- The striking face at each end of a rail-guided crane. Datum: the rail's centre line and the floor.
- An end buffer with a 44 mm head meets it 295 mm to one side, 250 mm up. Mean force 39 kN, from a loaded crane at 2 m/s.
- Behind it lies a tube 840 mm long, from 190 to 350 mm up.
- It also screens a rail scraper and hooks, which span 240 mm and hang to 56 mm above the floor.
- It passes over a rail 44 mm wide at the head, 112 mm high; rail clips reach 38.4 mm up.
- A distance laser sits on one face: cable at 45 mm right, 240 mm up, screws 38 mm above and below. Its backing plate has a bolt 45 mm left.
- 24 a year, indoors.

The buffer strikes where the tube backs the plate, so the plate only spreads the blow. Mild steel S235, 12 mm thick, laser-cut, is enough and welds readily to the tube.

The upper part is 850 mm wide and runs from 170 to 350 mm, which covers the tube and the buffer's head. A tab 385 mm wide drops to 66 mm and screens most of the scraper and hooks, while it clears the rail clips by 27.6 mm.

A tapered notch lets the rail through. It narrows from 110 to 66 mm and ends 126 mm up, 14 mm over the rail and about 16 mm clear of each side of its head. Corners have 8 mm radii.

The laser's 20 mm cable hole, two M5 threads and one M8 thread are in every plate, so both ends use the same blank.

CAD program (CadQuery, mm):

```python
"""Bumper plate, drawn lying flat: x = 0 is the rail's centre line, y is the height above the floor, and the striking face is z = 12."""

import cadquery as cq

SIDES = (1, -1)
BUMPER_W, BUMPER_T, BUMPER_Z, TAB_W, TAB_Z = 850, 12, (170, 350), 385, 66
NOTCH_W, NOTCH_Z = (110, 66), 126
LASER_AT = (45, 240)
LASER_SCREW = 38


def mirrored(points):
    """A whole outline from its right half."""
    return [*points, *((-x, y) for x, y in reversed(points) if x)]


half = [
    (NOTCH_W[1] / 2, NOTCH_Z),
    (NOTCH_W[0] / 2, TAB_Z),
    (TAB_W / 2, TAB_Z),
    (TAB_W / 2, BUMPER_Z[0]),
    (BUMPER_W / 2, BUMPER_Z[0]),
    (BUMPER_W / 2, BUMPER_Z[1]),
]

result = (
    cq.Workplane("XY")
    .polyline(mirrored(half))
    .close()
    .extrude(BUMPER_T)
    .edges("|Z")
    .fillet(8)
    .faces(">Z")
    .workplane(origin=(0, 0, 0))
    .pushPoints([LASER_AT])
    .hole(20)
    .pushPoints([(LASER_AT[0], LASER_AT[1] + s * LASER_SCREW) for s in SIDES])
    .hole(5)
    .pushPoints([(-LASER_AT[0], LASER_AT[1])])
    .hole(8)
)
```
